This part carries a scrubbing robot's brush deck on its lifting links. Datum: the deck's top face is z = 0, and the link pivots lie at y = 0, with y pointing forward.

It is welded to the 3 mm stainless deck. On each side two links pivot on M8 shoulder screws, at z = 37 and 77; the screws' shoulders seat on faces at x = ±70, and their nuts go inside. Two upright M8 guide screws stand at x = 0, y = 49 and 121. The lifting beam slides on them, between the link planes, and the deck has 22 mm holes for their nuts.

The actuator can stall at 900 N, pulling up midway between the guides. Brush motors of 120 mm diameter stand at x = ±165, y = 85. Dirty water and detergent reach everything. We build 200 a year.

Four pivots and two guides call for two cheeks joined by a floor, so I bend a U from 6 mm stainless 304, which welds to the deck without a change of metal. It is 140 mm wide outside, which puts the cheeks on the screws' seats and leaves 35 mm to each motor.

A stalled actuator makes 900 × 85 = 76.5 N m about the pivots. Across their 40 mm spacing that is 1.9 kN at each level, or 0.96 kN a hole. On 8 mm by 6 mm the bearing pressure is 20 MPa.

The pivot holes are drilled in line after bending, so the bend's scatter does not skew the axes. The cheeks stand 92 mm high at the pivots, 15 mm above the upper axis, and step down to 42 mm further forward, where they have no pivot to carry. The floor runs on to y = 140, past the front guide.

The part in FreeCAD (millimetres):

```python
"""Deck yoke."""

import FreeCAD as App
import Part
from FreeCAD import Vector

SIDES = (1, -1)
PLATE = 6
YOKE_X, YOKE_Z, YOKE_R, YOKE_BACK, YOKE_REACH, YOKE_PIVOTS = 70, 58, 9, 25, (140, 110), (95, 135)
LIFT_REACH = 85
BEAM_PITCH = 72
X = Vector(1, 0, 0)
Z = Vector(0, 0, 1)


def rounded_floor(shape, z, r):
    """Rounds the two long edges along y at height z."""
    edges = [e for e in shape.Edges if abs(e.CenterOfMass.z - z) < 1e-4 and abs(e.CenterOfMass.x) > 1]
    return shape.makeFillet(r, edges)


def holes(part, d, points, way=Z, reach=30):
    """Drills the part, reach to either side of each point."""
    for p in points:
        part = part.cut(Part.makeCylinder(d / 2, 2 * reach, Vector(*p) - way * reach, way))
    return part


def yoke(far, *drillings):
    """The U that hangs on four links; +y points to its actuator."""
    near, top = -YOKE_BACK, YOKE_PIVOTS[1] - YOKE_Z + 15
    corners = [(near, 0, 0), (far, 0, 0), (far, 42, 6), (55, 42, 12), (-near - 5, top, 12), (near, top, 12)]
    points = [Vector(-YOKE_X, y, z) for y, z, r in corners]
    u = Part.Face(Part.makePolygon(points + points[:1])).extrude(X * (2 * YOKE_X))
    for y, z, r in corners:
        if r:
            u = u.makeFillet(r, [e for e in u.Edges if e.CenterOfMass.distanceToPoint(Vector(0, y, z)) < 1e-4])
    u = rounded_floor(u, 0, YOKE_R + PLATE)

    inner = Part.makeBox(2 * (YOKE_X - PLATE), far - near + 2, top - PLATE + 1,
                         Vector(-YOKE_X + PLATE, near - 1, PLATE))
    u = u.cut(rounded_floor(inner, PLATE, YOKE_R))

    u = holes(u, 8.1, [(0, 0, z - YOKE_Z) for z in YOKE_PIVOTS], X, YOKE_X + 1)
    for d, points in drillings:
        u = holes(u, d, [(*p, 0) for p in points], reach=PLATE + 1)
    return u


result = yoke(YOKE_REACH[0], (8.1, [(0, LIFT_REACH + s * BEAM_PITCH / 2) for s in SIDES]))
Part.show(result)
```
